- Lower half of a drone's nose; holds the flight electronics.
- Datum: axis of a 60 mm cross tube along x, at the nose's middle; y back, z up.
- Two clamps on the tube have M4 threads facing down at (±100,±39,0).
- The lid's rim is at z = 11, with the plan (±80,-146) (±120,-102) (±120,55) (±95,80) and 16 mm corners. Its M4 threads face down at (±96,-90,25) and (±86,59,25).
- Flight board dampers: M3 at (±50,-116) and (±50,-56). Two radio units, 14 mm high: M3 at (±40,±30). All eight threads are inserts, 4 mm long, melted into 4 mm holes in this part.
- Tube grommets: 68 mm in the groove and 76 mm over the lips, in both sides.
- Front: two 13 mm lamps at x = ±28, screws at ±44, z = -52. Back: M12 gland at z = -50. Underneath: 6.35 mm aerial sockets at (±86,32).
- Sideways room: ±165. Ground: z = -260.
- Sun, rain, hosing. Removed downward for service. 120 a year.

The shell needs many bosses at exact heights, which a formed sheet can't give. So it is injection moulded, in ASA because of the sun. Walls are 3 mm with 1 degree of draft.

The floor's top lies 83 mm below the tube's axis. The radio units stand on 6 mm posts and still have 33 mm under the tube for plugs. Eight wells, 10 mm wide at the top, rise from the floor to the clamps and the lid, so these screws go in from below and the nose drops off. Ribs between the clamp wells cradle the tube.

The tube notches are open at the rim and flare upward by 3 degrees. The shell can thus rise round the tube, and the mould needs no slides there. Holes in the front and back walls are drilled afterward for the same reason. The rim stops 1 mm below the lid, for a seal.

The model, in FreeCAD:

```python
"""Nose shell. The origin is the whole drone's: the cross tube's axis lies at y = -520, z = 260."""

import math
import FreeCAD as App
import Part
from FreeCAD import Vector

ROOT_Y = 520
ROOT_Z = 260
TUBE_D = 60
NOSE_PLAN = [(80, -666), (120, -622), (120, -465), (95, -440)]
NOSE_FRONT, NOSE_BACK, NOSE_HALF = -666, -440, 120
NOSE_Z = 174
NOSE_SEAM = 270
NOSE_WALL = 3
NOSE_HOLE = 68
DRAFT = 1
NOSE_FLOOR = NOSE_Z + NOSE_WALL
NOSE_FILLET, RIB_FILLET = NOSE_WALL / 2, 2  # roots of wells, ribs and posts on the floor; a rib's ends
HEADLAMP_X = 28
HEADLAMP_Z = 208
HEADLAMP_SCREW = 44
LID_SCREWS = [(s * x, y) for x, y in ((96, -610), (86, -461)) for s in (-1, 1)]
CLAMP_X = 100
CLAMP_SPAN = 39
WELL_D = 10
WELL_WALL = 2
LID_POST = 285
WHIP_X = 86
WHIP_Y = -488
FC_Y = -606
FC_HOLES = [(x, y) for x in (-50, 50) for y in (-30, 30)]
MODULE_X = 40
MODULE_Y = -520
MODULE_EAR = 30
LINK_Z = 210
MODULE_Z = NOSE_FLOOR + 6
CLEAR = {3: 3.4, 4: 4.5, 5: 5.5, 6: 6.6, 8: 8.5}
X, Y, Z = Vector(1, 0, 0), Vector(0, 1, 0), Vector(0, 0, 1)


def polar(r, angle, z=0):
    return Vector(r * math.cos(math.radians(angle)), r * math.sin(math.radians(angle)), z)


def rod(point, along, d, length):
    return Part.makeCylinder(d / 2, length, Vector(*point), along)


def peg(point, along, d, length):
    """A drafted rod that widens along its way."""
    return Part.makeCone(d / 2, d / 2 + length * math.tan(math.radians(DRAFT)), length, Vector(*point), along)


def block(xs, ys, zs):
    return Part.makeBox(xs[1] - xs[0], ys[1] - ys[0], zs[1] - zs[0], Vector(xs[0], ys[0], zs[0]))


def outline(points, r, inset, z):
    """A polygon with round corners."""
    points = [Vector(x, y, z) for x, y in points]
    normals = [(b - a).normalize().cross(Z) for a, b in zip(points, points[1:] + points[:1])]
    corners = []
    for i, point in enumerate(points):
        before, after = normals[i - 1], normals[i]
        middle = before + after
        centre = point - middle * (r / (1 + before.dot(after)))
        middle.normalize()
        corners.append(Part.Arc(*[centre + n * (r - inset) for n in (before, middle, after)]))
    edges = []
    for corner, following in zip(corners, corners[1:] + corners[:1]):
        edges += [corner.toShape(), Part.makeLine(corner.EndPoint, following.StartPoint)]
    return Part.Wire(edges)


def nose_plan(inset, z):
    return outline(NOSE_PLAN + [(-x, y) for x, y in reversed(NOSE_PLAN)], 16, inset, z)


CLAMP_BOLTS = [(s * CLAMP_X, e * CLAMP_SPAN - ROOT_Y) for s in (1, -1) for e in (1, -1)]
MODULE_BOLTS = [(s * MODULE_X, MODULE_Y + e * MODULE_EAR) for s in (1, -1) for e in (1, -1)]
FC_BOLTS = [(x, FC_Y + y) for x, y in FC_HOLES]
WELLS = [(x, y, LID_POST) for x, y in LID_SCREWS] + [(x, y, ROOT_Z) for x, y in CLAMP_BOLTS]


def nose_wall(x, y, z, out):
    """A point on the drafted front or back wall, and the wall's direction out."""
    sin, cos = math.sin(math.radians(DRAFT)), math.cos(math.radians(DRAFT))
    rise = z - NOSE_SEAM
    return Vector(x, y + out * rise * sin, NOSE_SEAM + rise * cos), Vector(0, out * cos, -sin)


def nose_body(inset):
    bottom = NOSE_Z + inset
    body = Part.makeLoft([nose_plan(inset + (NOSE_SEAM - z) * math.tan(math.radians(DRAFT)), z) for z in (bottom, NOSE_SEAM)], True, True)
    return body.makeFillet(9 - inset, [e for e in body.Edges if e.BoundBox.ZMax < bottom + 0.1])


def tube_notch():
    tangent = polar(NOSE_HOLE / 2, -3)
    points = [Vector(-130, side * (tangent.x + rise * math.tan(math.radians(3))) - ROOT_Y, ROOT_Z + tangent.y + rise)
              for side, rise in ((1, 0), (1, 40), (-1, 40), (-1, 0))]
    arc = Part.Arc(points[3], Vector(-130, -ROOT_Y, ROOT_Z - NOSE_HOLE / 2), points[0]).toShape()
    return Part.Face(Part.Wire(Part.makePolygon(points).Edges + [arc])).extrude(X * 260)


def nose_holes():
    """(place, d) of the holes that are drilled after moulding."""
    return [(nose_wall(x, NOSE_FRONT, HEADLAMP_Z, -1), d) for x, d in HEADLAMP_HOLES] + [(nose_wall(0, NOSE_BACK, LINK_Z, 1), 12.4)]


HEADLAMP_HOLES = [(s * x, d) for s in (1, -1) for x, d in ((HEADLAMP_X, 13.6), (HEADLAMP_SCREW, CLEAR[3]))]
drilled = True

# Its screws go up through eight wells in the floor
parts = [peg((x, y, z), -Z, WELL_D + 2 * WELL_WALL, z - NOSE_FLOOR + 1) for x, y, z in WELLS]
for x in (CLAMP_X, -CLAMP_X):
    rib = [Vector(x + s * half, CLAMP_SPAN - ROOT_Y, z)
           for s, half, z in ((1, 0.8, ROOT_Z - 3), (1, 1.7, NOSE_FLOOR - 1), (-1, 1.7, NOSE_FLOOR - 1), (-1, 0.8, ROOT_Z - 3))]
    parts.append(Part.Face(Part.makePolygon(rib + rib[:1])).extrude(Y * (-2 * CLAMP_SPAN)))
cradles = parts[0].multiFuse(parts[1:]).removeSplitter()
cradles = cradles.makeFillet(RIB_FILLET, [e for e in cradles.Edges
                                          if e.BoundBox.ZLength > WELL_D and abs(abs(e.CenterOfMass.x) - CLAMP_X) < WELL_WALL])
cradles = cradles.cut(rod((-NOSE_HALF, -ROOT_Y, ROOT_Z), X, TUBE_D + 0.6, 2 * NOSE_HALF))
posts = [peg((x, y, MODULE_Z), -Z, 8.5, 7) for x, y in FC_BOLTS + MODULE_BOLTS]
plate = block((-NOSE_HALF, NOSE_HALF), (NOSE_FRONT, NOSE_BACK), (NOSE_Z, NOSE_FLOOR))
cradles = cradles.multiFuse(posts + [plate]).removeSplitter()
floor = [f for f in cradles.Faces if f.BoundBox.ZLength < 0.1 and abs(f.CenterOfMass.z - NOSE_FLOOR) < 0.01][0]
roots = [w for w in floor.Wires if not w.isSame(floor.OuterWire)]
cradles = cradles.makeFillet(NOSE_FILLET, [edge for root in roots for edge in root.Edges])
cradles = cradles.cut(plate)

shell = nose_body(0).cut(nose_body(NOSE_WALL)).cut(tube_notch())
shell = shell.multiFuse(cradles.Solids).removeSplitter()
holes = []
for x, y, z in WELLS:
    holes.append(peg((x, y, z - NOSE_WALL), -Z, WELL_D, z - NOSE_Z))
    holes.append(rod((x, y, z), -Z, CLEAR[4], NOSE_WALL))
for x, y in FC_BOLTS + MODULE_BOLTS:
    holes.append(rod((x, y, NOSE_FLOOR), Z, 4, 6))
for side in (1, -1):
    holes.append(rod((side * WHIP_X, WHIP_Y, NOSE_Z), Z, 6.6, NOSE_WALL))
for (point, out), d in nose_holes() * drilled:
    holes.append(rod(point - out * 5, out, d, 10))

result = shell.cut(holes)
Part.show(result)
```
